The tilt actuator of a wheelchair seat pulls on a fork fixed to a steel cross tube. This is the fork's cheek on the screw head's side.

The tube's axis is the datum; the tube is 28.6 mm in diameter and passes through the part. The rod's pivot lies 32 mm behind it at the same height. The rod's eye is 17.1 mm wide, and the gap to the opposite cheek is 17.3 mm. The pivot is a bought shoulder screw, 10 mm in diameter with a shoulder 30 mm long. Its thread is held by the opposite cheek, its shoulder must end against that cheek, and its head bears on yours.

The actuator drives with 10 kN, but a user who stands on the footplates can load it with 21 kN; half goes through each cheek, along the line from tube to pivot. The rod swivels only slightly. One per chair makes 300 a year.

The screw sets the thickness: a 30 mm shoulder less the 17.3 mm gap leaves 12.7 mm, which is a standard plate. So the screw tightens on its shoulder and the rod's eye stays free to turn.

In outline the lug is two discs joined by tangents, of 17.5 mm radius round the tube and 12 mm round the pivot. It is laser-cut from S355, its holes are finished in a jig, and it is welded to the tube and powder coated. The pivot's hole and the faces round it are masked: a coat of 0.08 mm a side would use up the hole's 0.1 mm of play and hold the screw's shoulder off the opposite cheek.

With half of the 21 kN, 10.5 kN, the eye has 2 x 6.95 x 12.7 = 177 mm2 beside its 10.1 mm hole, so 59 MPa. The ring round the tube is the weakest place, with 3.1 mm a side: 133 MPa, before the weld helps. The tube's hole has 0.2 mm of play, so the lug slides to its place.

The model, in build123d:

```python
"""Plain rod lug.

x runs forward and y up, from an origin on the chair and not on the tube: the tube's axis stands at SHOULDER, the rod's pivot at TILT_EYE.
z = 0 is the face toward the rod's eye.
"""

import math
from build123d import *

T13 = 12.7
EYE_HOLE = 10.1  # for 10 mm shoulder screws
SHOULDER = (282, 759)
TOP_TUBE = 28.575
TILT_EYE = (250, SHOULDER[1])


def swung(point, angle, about=(0, 0)):
    a, x, y = math.radians(angle), point[0] - about[0], point[1] - about[1]
    return (about[0] + x * math.cos(a) - y * math.sin(a), about[1] + x * math.sin(a) + y * math.cos(a))


def moved(point, by, times=1):
    return (point[0] + times * by[0], point[1] + times * by[1])


def heading(a, b):
    return math.degrees(math.atan2(b[1] - a[1], b[0] - a[0]))


def outline(corners):
    """A face within corners (x, y) or (x, y, radius)."""
    points, ends, edges = [Vector(c[0], c[1]) for c in corners], [], []
    for k, corner in enumerate(corners):
        here = points[k]
        back, on = (points[k - 1] - here).normalized(), (points[(k + 1) % len(points)] - here).normalized()
        if len(corner) > 2 and corner[2]:
            half = math.radians(back.get_angle(on)) / 2
            reach = corner[2] / math.tan(half)
            ends.append((here + back * reach, here + (back + on).normalized() * (corner[2] / math.sin(half) - corner[2]), here + on * reach))
        else:
            ends.append((here,))
    for k, end in enumerate(ends):
        if (end[0] - ends[k - 1][-1]).dot(points[k] - points[k - 1]) <= 0:
            raise ValueError(f"no room for the radius at {corners[k]}")
        edges += [Edge.make_line(ends[k - 1][-1], end[0]), *([Edge.make_three_point_arc(*end)] if len(end) > 1 else [])]
    face = Face(Wire(edges))
    return face if face.normal_at().Z > 0 else -face


def tie(a, b, ra, rb):
    """The corners between two discs."""
    turn = heading(a, b)
    lean = math.degrees(math.acos((ra - rb) / math.dist(a, b)))
    return [moved(p, swung((r, 0), turn + k * lean)) for p, r, k in ((a, ra, 1), (a, ra, -1), (b, rb, -1), (b, rb, 1))]


def plate(t, corners, discs=(), holes=(), more=(), less=()):
    """A flat piece: its outline with discs (place, radius) and more outlines, less holes (place, diameter) and cut-outs."""
    with BuildPart() as part:
        with BuildSketch():
            for shape in (corners, *more):
                add(outline(shape))
            for at, r in discs:
                with Locations(at):
                    Circle(r)
            for shape in less:
                add(outline(shape), mode=Mode.SUBTRACT)
            for at, d in holes:
                with Locations(at):
                    Circle(d / 2, mode=Mode.SUBTRACT)
        extrude(amount=t)
    return part.part


t = T13
hole = EYE_HOLE

result = plate(t, tie(SHOULDER, TILT_EYE, 17.5, 12), discs=[(SHOULDER, 17.5), (TILT_EYE, 12)], holes=[(SHOULDER, TOP_TUBE + 0.2), (TILT_EYE, hole)])
```
